To cool the gas going to its compressor, a chiller injects a little liquid refrigerant through a small solenoid valve. This part brings the liquid from a tee in the main line to that valve.

Datum: the centre of the tee's branch mouth, which opens to the left.

- The valve's inlet opens downward. The centre of its mouth lies 35 mm to the left of the datum and 53 mm above it, in the same upright plane.
- Both sockets are 8 mm deep, 6.45 mm in bore, and take 6.35 mm tube. Tee and valve are of copper and brass.
- Leave at least 15 mm of straight run outside each mouth for brazing.
- 0.016 kg/s of liquid R-507, about 1 kg/l. The safety valve opens at 31 bar.
- 40 a year.

The two sockets face at right angles in one plane, so a single 90° bend joins them. The part is 6.35 mm copper tube, which brazes to both fittings and needs no elbow with two more joints.

The bend's radius is limited by the short side. Only 35 mm lies between the tee's mouth and the valve's axis. A centre-line radius of 16 mm, 2.5 times the diameter, leaves 19 mm straight outside the tee and 37 mm below the valve. A 35 mm radius would start right at the tee's mouth and leave no straight run for brazing.

Each end runs 8 mm into its socket, so the legs measure 43 and 61 mm to the corner.

With a 0.8 mm wall, 31 bar gives 3.1 × 4.75 / (2 × 0.8) = 9 MPa, which soft copper carries easily. The 4.75 mm bore passes 16 cm³/s at 16,000 / 17.7 = 900 mm/s, slow enough for a liquid line this short.

The part in FreeCAD (millimetres):

```python
"""Injection inlet tube.

The origin is the centre of its end in the tee's socket, 8 mm to the right of the datum; y points right and z up.
"""

import math
import FreeCAD as App
import Part
from FreeCAD import Vector

DOWN = Vector(0, 0, -1)
LEFT = Vector(0, -1, 0)
CU_1_4 = dict(d=6.35, wall=0.8, bend=16, socket=8)  # bend: centre-line radius; socket: how deep it sits in a fitting
TUBE = 32
BASE_Z = 128
DECK_Z = BASE_Z + TUBE
DECK_T = 5
FLOOR = DECK_Z + DECK_T
RETURN = (0, 1258)
HX_PAD_T = 15
ACCUMULATOR = Vector(-275, 122, FLOOR + HX_PAD_T)
ACCUMULATOR_PORTS = 35
HX_PORTS = (50, 466)
HX_LOW = RETURN[1] - HX_PORTS[1]
COLD_Y = RETURN[0] + HX_PORTS[0]
REACH = 30
TEE_REACH = 12
LINK_L = 50
FEED_TEE = Vector(-370, COLD_Y, HX_LOW)
EXPANSION_VALVE = FEED_TEE + DOWN * (TEE_REACH + LINK_L + REACH)
LIQUID_SOLENOID = EXPANSION_VALVE + DOWN * (LINK_L + 2 * REACH)
LIQUID_TEE = LIQUID_SOLENOID + DOWN * (REACH + LINK_L + TEE_REACH)
SUCTION_TEE = Vector(ACCUMULATOR.x - ACCUMULATOR_PORTS, ACCUMULATOR.y, 680)
INJECTION_VALVE = Vector(FEED_TEE.x, -5, (LIQUID_TEE.z + SUCTION_TEE.z) / 2)


def route(start, *moves):
    """The corners of a tube: each move is a point, or names the coordinates that change."""
    points = [Vector(start)]
    for move in moves:
        last = points[-1]
        points.append(Vector(move.get("x", last.x), move.get("y", last.y), move.get("z", last.z)) if isinstance(move, dict) else Vector(move))
    return points


INJECTION_INLET = dict(stock=CU_1_4, points=route(LIQUID_TEE + LEFT * TEE_REACH, dict(y=INJECTION_VALVE.y), INJECTION_VALVE + DOWN * REACH))


def swept(points, d, wall, bend):
    start = points[0]
    normal = points[1] - points[0]
    outer = Part.Face(Part.Wire(Part.makeCircle(d / 2, start, normal)))
    inner = Part.Face(Part.Wire(Part.makeCircle(d / 2 - wall, start, normal)))
    profile = outer.cut(inner).Faces[0]

    pieces = []
    for before, corner, after in zip(points, points[1:], points[2:]):
        along = (corner - before).normalize()
        onward = (after - corner).normalize()
        turn = along.getAngle(onward)
        setback = bend * math.tan(turn / 2)

        # straight leg up to the bend
        leg = corner - along * setback - start
        pieces.append(profile.extrude(leg))
        profile = profile.translated(leg)

        # bend
        axis = along.cross(onward).normalize()
        centre = start + leg + axis.cross(along) * bend
        pieces.append(profile.revolve(centre, axis, math.degrees(turn)))
        profile = profile.rotated(centre, axis, math.degrees(turn))
        start = corner + onward * setback

    pieces.append(profile.extrude(points[-1] - start))
    return pieces[0].fuse(pieces[1:]) if len(pieces) > 1 else pieces[0]


run = INJECTION_INLET
stock = run["stock"]

result = swept([p - run["points"][0] for p in run["points"]], stock["d"], stock["wall"], stock["bend"])
Part.show(result)
```
